A planter has a clear dome, and your piece closes its top, holds the grow light and brings power up to it. Dome and piece are bonded and lift off together. Measure from the axis and from the bowl's rim, in mm.

Dome: outside radius 102.5 about a centre 2.5 above the rim, 2 thick, 130 g, with a hole 120 across at the top and a straight skirt down to the rim. Bowl: inside radius 100.5 at the rim, with a gutter 4 deep behind it for the water that runs down the dome. At the rear, at radius 94, a pedestal 20 × 10 rises 6 and bears two flat contacts. A spring-pin connector, 12 × 6 × 6, must meet them: its pins stand out 3 when free and 1.5 when pressed in, at 0.3 N each. A round pedestal for a cable seal, 13 across, also rises 6, at radius 91 and 20° round from the rear toward +x.

Light board: 64 across, three holes on a 52 circle. Diffuser below it: 92 across, 2 thick, holes on a 78 circle. The lead is fitted with its plug on. Keep the plants in view from the front and sides. It is damp inside. Quantity: 50 yearly.

Power has to climb from rim to crown without hiding the plants. A single spine at the rear does this, in one piece with the crown above and a hoop below. Its lead runs in a curved duct, 8 × 5 mm, wide enough for the plug. A mould could not free that duct, so the piece is sintered in PA12 and painted against the damp.

The crown continues the dome's sphere with a 3 mm wall. It fills the 120 hole with 0.4 all round, and a flange under the dome's edge takes the bond. Inside are three posts for the light board, and a ledge and three more posts for the diffuser.

The spine is 7.4 thick, 28 wide at its foot and flared toward the crown. The foot stands astride the pedestal with 0.8 play and holds the connector above it. The pins push up with 0.6 N at the rear, and would tip the lid about the front of the rim with 0.6 × 196.5 = 118 N mm. The dome alone weighs 1.3 N and holds against that with 1.3 × 102.5 = 133 N mm, and this piece's own weight adds to it, so the lid stays down.

The hoop hangs 3 mm inside the bowl's rim, with 0.8 play, and drips into the gutter. It passes the cable seal's pedestal with 0.5, so the lid can shift no further than that there.

CAD program (FreeCAD, mm):

```python
"""Cap. The crown that holds the grow light, the spine that brings its lead up from the bowl, and the hoop that is sealed into the dome's skirt.
z = 0 is the floor of the room, 259 below the bowl's rim, and the rear is at +y."""

import math
import FreeCAD as App
import Part
from FreeCAD import Vector

WALL = 3
SEAM = 0.3
BOND = 0.1
PANE = 2
GLOBE_R, GLOBE_Z, RIM_Z = 102.5, 261.5, 259
HOOP_R, HOOP_DROP, LID_PLAY = 98, 3, 0.8  # the lid's hoop hangs inside the rim, and sheds what runs down the dome into the gutter
DOME_T, CROWN_R, CAP_Z = 2, 60, 339.5
SPINE_T = 7.4
SPINE = [(14, RIM_Z + SEAM), (17, 289), (23, 302), (31, 313.5), (44, 325), (60, 338), (64, 344)]  # half width, height
DIFFUSER_D = 92
DIFFUSER_Z = 341.5
DIFFUSER_CIRCLE = 78
LIGHT_Z = 353
LIGHT_CIRCLE = 52
PEDESTAL_Y = 94
PEDESTAL = (20, 10, 6)
LID_PINS = (12, 6, 6)
PIN_REACH = 1.5
DUCT = (8, 5)
TAP_PILOT = {2.2: 1.8, 2.9: 2.4}
ORIGIN, X, Z = Vector(0, 0, 0), Vector(1, 0, 0), Vector(0, 0, 1)


def polar(r, angle):
    return r * math.cos(math.radians(angle)), r * math.sin(math.radians(angle))


def circle_of(d, count, first):
    return [polar(d / 2, first + 360 * k / count) for k in range(count)]


LIGHT_HOLES = circle_of(LIGHT_CIRCLE, 3, 30)
DIFFUSER_HOLES = circle_of(DIFFUSER_CIRCLE, 3, 30)


def globe(r, low):
    """The planter's round top, with a straight skirt down to low."""
    skirt = Part.makeCylinder(r, GLOBE_Z - low, Vector(0, 0, low))
    return skirt.fuse(Part.makeSphere(r, Vector(0, 0, GLOBE_Z), Z, 0, 90, 360))


def block(width, depth, high, y, z):
    """A box centred on x = 0 and y, standing on z."""
    return Part.makeBox(width, depth, high, Vector(-width / 2, y - depth / 2, z))


def spline(points):
    curve = Part.BSplineCurve()
    curve.interpolate(points)
    return curve.toShape()


CAP_R = GLOBE_R - DOME_T - BOND
DUCT_R = CAP_R - SPINE_T / 2
PINS_Z = RIM_Z + PEDESTAL[2] + PIN_REACH

crown, mouth, roof, ledge = CROWN_R - 0.4, DIFFUSER_D / 2, GLOBE_R - WALL, DIFFUSER_Z + PANE
rim = math.sqrt(CAP_R ** 2 - (CAP_Z - GLOBE_Z) ** 2)
spigot, foot, drip = GLOBE_R - DOME_T - LID_PLAY, SPINE[0][1], RIM_Z - HOOP_DROP

# the spine, and the crown's edge in one sweep with it
right = [Vector(x, 0, z) for x, z in SPINE]
left = [Vector(-x, 0, z) for x, z in SPINE]
outline = Part.Wire([spline(right), Part.makeLine(right[-1], left[-1]), spline(left), Part.makeLine(left[0], right[0])])
cap = Part.Face(outline).extrude(Vector(0, GLOBE_R, 0))
cap = cap.cut(globe(CAP_R - SPINE_T, RIM_Z - 2))
cap = cap.fuse(Part.makeCylinder(rim + 3, SPINE[-1][1] - CAP_Z, Vector(0, 0, CAP_Z)))
cap = cap.common(globe(CAP_R, RIM_Z - 1))
cap = cap.cut(Part.makeCylinder(mouth + 3, GLOBE_Z + GLOBE_R))

# the crown, hollow above the diffuser's ledge
top = Part.makeCylinder(crown, 30, Vector(0, 0, CAP_Z))
top = top.common(Part.makeSphere(GLOBE_R, Vector(0, 0, GLOBE_Z)))
hollow = Part.makeCylinder(mouth + 6, 30, Vector(0, 0, ledge + 1.5))
hollow = hollow.common(Part.makeSphere(roof, Vector(0, 0, GLOBE_Z)))
top = top.cut(hollow)
top = top.cut(Part.makeCylinder(mouth - 2, ledge + 1.5 - CAP_Z, Vector(0, 0, CAP_Z)))
top = top.cut(Part.makeCylinder(mouth + 0.4, ledge - CAP_Z, Vector(0, 0, CAP_Z)))
cap = cap.fuse(top)

# the hoop takes the place of the spine's lower end, so that its outer face stays whole
section = [(HOOP_R, drip), (spigot - 0.7, drip), (spigot, drip + 0.7), (spigot, foot), (CAP_R, foot), (CAP_R, GLOBE_Z), (HOOP_R, GLOBE_Z - 1), (HOOP_R, drip)]
hoop = Part.Face(Part.makePolygon([Vector(r, 0, z) for r, z in section])).revolve(ORIGIN, Z, 360)
cap = cap.cut(hoop).fuse(hoop).removeSplitter()

for places, z, high in ((LIGHT_HOLES, LIGHT_Z, 6), (DIFFUSER_HOLES, ledge, 11)):
    for x, y in places:
        cap = cap.fuse(Part.makeCylinder(2.75, high, Vector(x, y, z)))
        cap = cap.cut(Part.makeCylinder(TAP_PILOT[2.2] / 2, 5.5, Vector(x, y, z)))

# the foot stands astride the bowl's pedestal, under a boss for the spring pins
cap = cap.cut(block(PEDESTAL[0] + 2 * LID_PLAY, 2 * PEDESTAL[1], 2 * PEDESTAL[2], PEDESTAL_Y, PINS_Z - 2 * PEDESTAL[2]))
cap = cap.fuse(block(LID_PINS[0] + 4, LID_PINS[1] + 3, LID_PINS[2] + 8, PEDESTAL_Y - 1, PINS_Z)).removeSplitter()
cap = cap.cut(block(LID_PINS[0] + 2 * BOND, LID_PINS[1] + 2 * BOND, LID_PINS[2], PEDESTAL_Y, PINS_Z))
cap = cap.cut(block(DUCT[0], LID_PINS[1], LID_PINS[2] + 6, PEDESTAL_Y, PINS_Z))

# duct for the lead and its plug
u, v = DUCT[0] / 2 - 0.5, DUCT[1] / 2 - 0.5
corners = [Part.makeCircle(0.5, Vector(x, DUCT_R + y, 0), Z, angle, angle + 90)
           for x, y, angle in ((u, v, 0), (-u, v, 90), (-u, -v, 180), (u, -v, 270))]
sides = [Part.makeLine(a.Vertexes[-1].Point, b.Vertexes[0].Point) for a, b in zip(corners, corners[1:] + corners[:1])]
duct = Part.Face(Part.Wire([edge for pair in zip(corners, sides) for edge in pair])).revolve(ORIGIN, X, 58)
duct.rotate(ORIGIN, X, 6)
duct.translate(Vector(0, 0, GLOBE_Z))
cap = cap.cut(duct)
cap = cap.cut(block(DUCT[0], 6, 3, mouth, DIFFUSER_Z + PANE / 2))  # the diffuser's ledge is notched at the duct's mouth

result = cap.removeSplitter()
Part.show(result)
```
